Two pairs of rollers squeeze ferric chloride off circuit boards in an etching machine. All four rollers take the same shaft: 240 a year.

Positions run rearward from the middle of the front bearing.

- Bearings: at 0 and 206 mm, 16.5 mm long, bore 10.2.
- Roller body: PVC plugs, bore 11.9, pressed on at 13 to 28 and 178 to 193 mm.
- Front: spur gear, bore 10, from −30 to −8.5 mm, M4 set screw at −13.5.
- Rear: a 5 mm snap-on clip from 214.5 mm, then a mitre gear, bore 10, from 219.5 to 234 mm, or a collar, bore 10, from 219.5 to 229.5 mm, M4 set screw at 224.5.
- With the clip off, a lower roller slides forward until its mitre gear (module 1.5, 45°) is out of mesh.
- Upper rollers press by weight alone.
- A jammed board loads one roller with 0.6 N m, at 15.75 mm radius.
- Room: from −53 mm to a cross shaft at 239.5 mm.
- Bath at 40 °C.

Warm ferric chloride attacks steel, stainless steel included, so the shaft is titanium grade 2. Its 0.12 kg also helps the upper rollers to press.

It starts as ground 12 mm rod, 268 mm long. The middle 180 mm keep that diameter and are knurled under the plugs. Both ends are turned to 9.95 mm, for the bearings and the 10 mm hubs.

The shoulders stand 4.75 mm from the bearings. Mitre teeth overlap by 2 × 1.5 = 3 mm square to their 45° cone, so they part after 3 / 0.707 = 4.2 mm of sliding.

Each set screw has a flat 8 mm long, 4.5 mm from the axis. The screw's mark stays below the journal's surface, and the hub still draws off.

A jam puts 0.6 / 0.01575 = 38 N on the roller. At mid-span that bends the rod with 38 × 206 / 4 / 170 = 11.5 MPa. Torsion at a flat, taken as 9.47 mm round, is 3.6 MPa. Both are low for titanium.

CAD program (build123d, mm):

```python
"""Squeeze shaft. Its z runs rearward from its front end, 34 mm before the middle of the front bearing.
The Y constants count from the machine's front, where the middle of that bearing lies at 61."""

import math
from build123d import *

CUT = Mode.SUBTRACT
WALL = 10
PLAY = 0.5  # end play of the shaft
EDGE, LEAD = 0.5, 1  # chamfers: broken edges, lead-ins
PATH_Y = 164
PASS_W = 196
SHAFT_D = 10
RAIL_Y = (PATH_Y - (PASS_W + WALL) / 2, PATH_Y + (PASS_W + WALL) / 2)
BEARING_L = 16.5
FLAT = 0.5
FLAT_L = 8
COLLAR_Y = RAIL_Y[0] - (BEARING_L + PLAY) / 2  # rear face of the spur gear
SHAFT_Y0 = 27
SHAFT_Y1 = 295
ROLLER_CLIP_T = 5
WHEELS = 6
WHEEL_PITCH = 30
ROD_D, ROD_L, ROD_FLAT, JOURNAL = 12, WHEELS * WHEEL_PITCH, 0.8, SHAFT_D - 0.05  # roller shafts between their bearings
GRUB_AT = 5
MITRE_Y = RAIL_Y[1] + (BEARING_L + PLAY) / 2 + ROLLER_CLIP_T


def disc(d, z0, z1, mode=Mode.ADD):
    """A cylinder on the axis of the open part."""
    with Locations((0, 0, (z0 + z1) / 2)):
        Cylinder(d / 2, abs(z1 - z0), mode=mode)


def block(w, h, z0, z1, mode=Mode.ADD):
    with Locations((0, 0, (z0 + z1) / 2)):
        Box(w, h, abs(z1 - z0), mode=mode)


def bevel(size, *rims):
    """Chamfers the round edges (diameter, height) of the open part."""
    chamfer([e for e in edges().filter_by(GeomType.CIRCLE) if any(math.dist((2 * e.radius, e.arc_center.Z), rim) < 0.01 for rim in rims)], size)


def row(middle, pitch, count):
    return [middle + (k - (count - 1) / 2) * pitch for k in range(count)]


def screw_seats(heights):
    with Locations(*[(SHAFT_D / 2, 0, z) for z in heights]):
        Box(2 * FLAT, SHAFT_D, FLAT_L, mode=CUT)


front = SHAFT_Y0
keyed = False

length, (z0, z1) = SHAFT_Y1 - front, row(PATH_Y - front, ROD_L, 2)
with BuildPart() as bar:
    disc(JOURNAL, 0, length)
    disc(ROD_D, z0, z1)
    bevel(LEAD, (JOURNAL, 0), (JOURNAL, length))
    bevel(EDGE, (ROD_D, z0), (ROD_D, z1))
    screw_seats((COLLAR_Y - GRUB_AT - front, MITRE_Y + GRUB_AT - front))
    if keyed:
        with Locations((ROD_D / 2, 0)):
            block(2 * ROD_FLAT, ROD_D, z0, z1, CUT)

result = bar.part
```
